- Right tail fin of a 7 kg survey drone, pulled off by hand for transport.
- Datum: hinge line at the root; distances run out along it and ahead of it.
- Root section: 150 ahead to 46 behind, 20.9 thick. Area with its control surface: at least 0.05 m².
- A hard root rib is glued on. Its face lies 5 out at the leading edge, 16 at 85 ahead and 14 at the hinge. Behind it a boss 6.6 across, 85 ahead, reaches 30 out, and a metal tang stands 3 out of its end.
- Spar: tube 6 across, 50 ahead, ending 292 out.
- A separate under-panel closes the fin in the spar's plane. It runs from 23 ahead to 134 ahead at the root, and to 86 ahead at 326 out. It has vent grooves 35 and 70 ahead, which meet holes 4 across through the root rib.
- Control surface: reaches 291 out, on three hinges at 104, 186 and 268 out, with knuckles 5.6 wide and shanks 3 across that end 17 ahead.
- Lift up to 12 N. Air pressure may fall by 31 kPa. 600 a year.

The spar takes the bending, so the body can be light EPO foam, moulded and parted on its middle. The fin is 362 long, and its chord falls from 196 to 140 before the rounded tip, which gives about 0.06 m².

The recess for the under-panel opens the fin down to the spar's plane, so the spar is laid into its channel and doesn't have to be pushed down a long blind hole.

Pockets to each side of the spar leave a skin of 3. They are split into three bays, with foam bars 6 wide between them to support the skin. Every pocket lies over one of the panel's grooves, which lead out through the rib's holes, so no air is shut in as long as glue is kept out of both.

The rear is cut away for the control surface, to 1 ahead of the hinge line and 1 beyond the surface's outer end. The surface starts 0.5 behind the hinge line, so the gap along it is 1.5. The three 3.1 hinge holes are drilled afterwards, to 18 ahead of the hinge line, because they run across the tool's pull.

The model, in FreeCAD:

```python
"""Fin right."""

import math
import FreeCAD as App
import Part
from FreeCAD import Vector

TRAILING_EDGE_T = 3
FIN_SKIN = 3
HINGE_GAP = 1
FIN_SWEEP = 5
FIN_ROOT = (150, -46, 20)  # leading edge and trailing edge, ahead of the hinge line; thickness before the blunt tail is added
FIN_TIP = [(344, 99, -41, 14.5), (352, 95, -41, 13), (357, 84, -41, 10.5), (360, 62, -41, 7.5), (362, 25, -41, 3.5)]  # out, and as the root
FIN_RIB_DEPTH = [(152, 5), (85, 16), (-2, 14)]  # ahead of the hinge line, depth
FIN_SPAR_AT = 50
FIN_SPAR_D = 6
FIN_SPAR_SPAN = (-40, 292)
FIN_CATCH_AT = 85
FIN_PANEL, FIN_PANEL_BACK, FIN_BAYS = ((0, 134), (326, 86)), 23, [(42, 130), (136, 224), (230, 320)]  # out, and its front ahead of the hinge line
RUDDERVATOR_END = 291
RUDDERVATOR_HINGES = (104, 186, 268)
POINT_D, POINT_LENGTH = 3, 17  # shanks of the tail hinges
CATCH_ROOT = 22
CATCH_TANG = 8
CATCH_BOSS = 6.6
TANG_TAIL = 3
CATCH_DEPTH = CATCH_ROOT + CATCH_TANG
GLUE = 0.1
SIDES = (1, -1)


def tan(degrees):
    return math.tan(math.radians(degrees))


def box(x0, x1, y0, y1, z0, z1):
    return Part.makeBox(abs(x1 - x0), abs(y1 - y0), abs(z1 - z0), Vector(min(x0, x1), min(y0, y1), min(z0, z1)))


def rod(a, b, d):
    way = Vector(*b) - Vector(*a)
    return Part.makeCylinder(d / 2, way.Length, Vector(*a), way)


def prism(z, corners, depth):
    points = [Vector(x, y, z) for x, y in corners]
    return Part.Face(Part.makePolygon(points + points[:1])).extrude(Vector(0, 0, depth))


def aerofoil(chord, thick, inset=0, tail=TRAILING_EDGE_T):
    """Points (aft, up) of a four-digit section with a blunt tail, from the tail over the top, round the nose and back."""
    def half(f):
        return 5 * thick * (0.2969 * math.sqrt(f) - 0.126 * f - 0.3516 * f ** 2 + 0.2843 * f ** 3 - 0.1036 * f ** 4) + tail / 2 * f

    def skin(u):
        f = u * u
        return complex(f * chord, math.copysign(half(f), u))

    end = (chord - inset) / chord
    while inset > 0 and half(end) < inset + 0.7:
        end -= 0.002
    points = []
    for k in range(12, -13, -1):
        u = math.sqrt(end) * k / 12
        along = skin(u + 1e-4) - skin(u - 1e-4)
        point = skin(u) - 1j * inset * along / abs(along)
        points.append((point.real, point.imag))
    return points


def closed(points):
    curve = Part.BSplineCurve()
    curve.interpolate(Points=points, Parameters=[float(i) for i in range(len(points))])
    return Part.Wire([curve.toShape(), Part.makeLine(points[-1], points[0])])


def fin_section(out, front, back, thick, inset=0, skew=0):
    points = aerofoil(front - back, thick, inset)
    return closed([Vector(out - (front - aft) * skew, front - aft, up) for aft, up in points])


def fin_skin(inset=0):
    return Part.makeLoft([fin_section(0, *FIN_ROOT, inset), fin_section(*FIN_TIP[0], inset, skew=tan(FIN_SWEEP))], True, True)


def beyond_curve(points, reach):
    """All that lies within reach along x of an upright, curved face through points (x, y)."""
    curve = [Vector(x, y, -300) for x, y in points]
    face = Part.Arc(*curve).toShape()
    corners = [curve[-1], curve[-1] + Vector(reach, 0, 0), curve[0] + Vector(reach, 0, 0), curve[0]]
    edges = [Part.makeLine(a, b) for a, b in zip(corners, corners[1:])]
    return Part.Face(Part.Wire([face] + edges)).extrude(Vector(0, 0, 600))


def fin_rib_space():
    return beyond_curve([(depth, ahead) for ahead, depth in FIN_RIB_DEPTH], -60)


def knuckle_notches():
    return [box(x - 3, x + 3, -3.4, 4.6, -20, 20) for x in RUDDERVATOR_HINGES]


def shank_holes(way):
    return [rod((x, 0, 0), (x, way * (POINT_LENGTH + 1), 0), POINT_D + GLUE) for x in RUDDERVATOR_HINGES]


def fin_panel_outline(inset=0):
    (start, root), (end, tip) = FIN_PANEL
    return [(start, FIN_PANEL_BACK + inset), (end - inset, FIN_PANEL_BACK + inset), (end - inset, tip - inset), (start, root - inset)]


def fin_panel_space():
    """The recess for the under-panel, which meets its fin in the plane of the spar."""
    return prism(0, fin_panel_outline(), -20)


def fin_rooms():
    """The spar's channel, the room for the catch's boss, and the pockets to each side of the spar."""
    hollow = fin_skin(FIN_SKIN).common(prism(-20, fin_panel_outline(5), 40))
    return [fin_rib_space(), rod((0, FIN_SPAR_AT, 0), (FIN_SPAR_SPAN[1] + 0.5, FIN_SPAR_AT, 0), FIN_SPAR_D + GLUE),
            rod((0, FIN_CATCH_AT, 0), (CATCH_DEPTH + TANG_TAIL + 1, FIN_CATCH_AT, 0), CATCH_BOSS + 0.9),
            *(hollow.common(box(a, b, FIN_SPAR_AT + way * 7, FIN_SPAR_AT + way * 100, -20, 20)) for a, b in FIN_BAYS for way in SIDES)]


def fin_blank():
    """The right fin as moulded, before it is drilled for its hinge points."""
    tip = Part.makeLoft([fin_section(*row, skew=tan(FIN_SWEEP)) for row in FIN_TIP], True, False, False, 8)
    part = fin_skin().fuse(tip).removeSplitter()
    part = part.cut(fin_panel_space())
    part = part.cut(box(-1, RUDDERVATOR_END + HINGE_GAP, -80, HINGE_GAP, -20, 20))
    for room in fin_rooms() + knuckle_notches():
        part = part.cut(room)
    return part


def make_fin_right():
    part = fin_blank()
    for hole in shank_holes(1):
        part = part.cut(hole)
    return part.removeSplitter()


result = make_fin_right()
Part.show(result)
```
